The condenser in our chiller is a chain of copper hairpins, and this piece joins the end of one to the start of the next. There are 23 in a unit, 34,500 a year.

It enters two parallel cups, 22 mm between centres, with their mouths in one plane. Each cup has a bore of 8.02 mm and is 8 mm deep. The hairpins are 7.94 mm copper tube with 0.6 mm wall. A side panel stands 26 mm in front of the mouths. Joints are torch brazed by hand, so the flame and filler must reach the whole rim of each cup.

Inside are R452A and ester oil, with hot gas at the first bends. The pressure switch opens at 31 bar, and the proof pressure is 45 bar. The joints must stay tight for the life of the unit.

Copper tube of the hairpins' own size, 7.94 x 0.6 mm, brazes to them easily and expands with them. It leaves 0.04 mm all round in the cup, a good gap for the filler to creep into.

Two cups 22 mm apart ask for a bend radius of 11 mm, 1.4 times the diameter, which annealed tube takes on a mandrel. Straight legs of 11 mm enter the cups by 8 mm and leave 3 mm outside, so the curve starts clear of the rim and the torch can go round it. The bend then stands 18 mm in front of the mouths, 8 mm short of the panel.

At 45 bar the hoop stress is 4.5 x 7.34 / (2 x 0.6) = 28 MPa in the legs, and about 34 MPa on the inside of the curve. Annealed copper breaks above 200.

CAD program (CadQuery, mm):

```python
"""Return bend."""

import cadquery as cq

TUBE_PITCH = 22
RETURN_LEG = 11
LINE_D = 7.94
LINE_WALL = 0.6
leg = RETURN_LEG

r = TUBE_PITCH / 2
path = (
    cq.Workplane("XZ")
    .moveTo(-r, 0)
    .lineTo(-r, leg)
    .threePointArc((0, leg + r), (r, leg))
    .lineTo(r, 0)
)
bend = (
    cq.Workplane("XY")
    .pushPoints([(-r, 0)])
    .circle(LINE_D / 2)
    .circle(LINE_D / 2 - LINE_WALL)
    .sweep(path)
)

result = bend
```
